- Trips three slotted optical sensors as the carriage of a wafer-cassette lift moves at up to 50 mm/s.
- Datum: the lower end of the nut housing with the carriage at the top of its stroke, and the floor of the sensors' slots.
- Sensors: beams at −212, 10 and 42 along the travel, about 6 above the slot floor. Slots are 5 wide and 9 deep.
- Stroke is 210 downward. The outer sensors must trip 2 beyond each end of it, and the middle one 30 below the top.
- Nut housing: a flat side 0.5 off the slots' middle, 40 long, starting at height 12. M3 threads at 15 and 25 along, height 18.
- Room: a rail block runs 7.5 from that side.
- It must never touch a sensor.
- Filtered air, 18 to 28 °C. 150 a year.

The sensors set the length. The outer beams are 254 apart, and the carriage moves 210 + 2 + 2 = 214 between trips, so the flag is 254 − 214 = 40 long. Its upper end also reaches the middle beam 30 below the top, as asked.

A flat blank does the whole job, because the housing's side already lies beside the slots' middle. It is laser cut from 1 mm 304 sheet, deburred and passivated. At 150 a year a cutting tool isn't worth making. In the 5 slot, 1 of sheet leaves 2 on each side.

The flag hangs 10 below the housing and ends 2 above the slot floor, so it covers the beam by about 4 without touching. It is 23 high in all, with two 3.4 holes for M3 screws.

The part in build123d (millimetres):

```python
"""Sensor flag.

x runs up the travel from the nut housing's lower end. y is height, with the floor of the sensors' slots at y = 59.
z runs out from the housing's side.
"""

from build123d import *

CLEAR = {2: 2.4, 2.5: 2.9, 3: 3.4, 4: 4.5, 5: 5.5, 6: 6.6}
SHEET = 1
HOLDER_L = 40
FLAG_TIP_Z, FLAG_TOP_Z, FLAG_SCREWS = 61, 84, [(15, 77), (25, 77)]


def patch(xs, ys, radius=0, mode=Mode.ADD):
    """A rectangle between limits, in a sketch."""
    with Locations((sum(xs) / 2, sum(ys) / 2)):
        if radius:
            RectangleRounded(xs[1] - xs[0], ys[1] - ys[0], radius, mode=mode)
        else:
            Rectangle(xs[1] - xs[0], ys[1] - ys[0], mode=mode)


with BuildPart() as flag:
    with BuildSketch():
        patch((0, HOLDER_L), (FLAG_TIP_Z, FLAG_TOP_Z), 1)
        with Locations(*FLAG_SCREWS):
            Circle(CLEAR[3] / 2, mode=Mode.SUBTRACT)
    extrude(amount=SHEET)

result = flag.part
```
